- The part seals a removable floor in a robot's cargo bay, so that a spilled litre stays off the electrics below.
- It lies in a groove in a printed ledge, 6 mm wide and 2.8 mm deep. The groove's outer edge is 289.5 mm long and 269 wide. Its outer corners are 8.5 mm at the front and 20.5 at the rear; the inner ones are 2.5 and 14.5.
- The floor is a 3 mm plastic sheet, pulled flat onto the ledge by twenty M3 screws outside the groove, 59 mm apart at most. It bows if the seal pushes hard.
- The floor comes off for service; the seal must stay in its groove.
- Water depth: 15 mm at most. Indoors.
- 20 needed each year.

With only 15 mm of water above it, the seal needs contact all round and hardly any pressure. A stiff seal would lift the thin floor between its screws. So it is soft, closed-cell EPDM foam, which doesn't soak up the spill.

The foam is 4 mm thick in a 2.8 mm groove. Once the floor lies on the ledge it is squeezed by 1.2 mm, or 30%. At 14 to 35 kPa over 5 mm of width it pushes back with 0.07 to 0.17 N/mm, about 10 N at most for each screw.

It is 5 mm wide, so it has 0.5 mm free on both sides to spread into. It is cut from self-adhesive sheet as one closed ring. There is no joint to leak, and the adhesive keeps it in the groove when the floor is lifted out.

CAD program (build123d, mm):

```python
"""Floor gasket."""

from build123d import *

FRONT, TAIL, HALF_W = -207, 255, 160
NOSE_R, TAIL_R = 54, 46  # upright corners
JOINT_X = -73
RIM_W = 15
WALL = 3
SHELL = 2.5
KERB_X = JOINT_X + SHELL
GASKET_IN = 11
GASKET_W = 5
GASKET_T = 4


def level(z):
    return Plane.XY.offset(z)


def plan(inset, z, end_inset=None, shrink=None):
    """The body seen from above, drawn in by inset."""
    end_inset, shrink = inset if end_inset is None else end_inset, inset if shrink is None else shrink
    with BuildSketch(level(z)) as outline:
        with Locations(((FRONT + TAIL) / 2, 0)):
            Rectangle(TAIL - FRONT - 2 * end_inset, 2 * (HALF_W - inset))
        corners = outline.vertices().group_by(Axis.X)
        fillet(corners[0], NOSE_R - shrink)
        fillet(outline.vertices().group_by(Axis.X)[-1], TAIL_R - shrink)
    return outline.sketch


def bay(inset, z, corner=3):
    """The bay's floor seen from above, drawn in by inset."""
    with BuildSketch(level(z)) as outline:
        add(plan(RIM_W + inset, 0))
        with Locations((KERB_X + inset, 0)):
            Rectangle(TAIL - FRONT, 3 * HALF_W, align=(Align.MAX, Align.CENTER), mode=Mode.SUBTRACT)
        fillet(outline.vertices().group_by(Axis.X)[0], corner)
    return outline.sketch


def gasket_strip(z, spare):
    """The gasket's run round the hatch."""
    return bay(GASKET_IN - spare, z, WALL + GASKET_W + spare) - bay(GASKET_IN + GASKET_W + spare, z, WALL - spare)


with BuildPart() as gasket:
    extrude(gasket_strip(0, 0), GASKET_T)

result = gasket.part
```
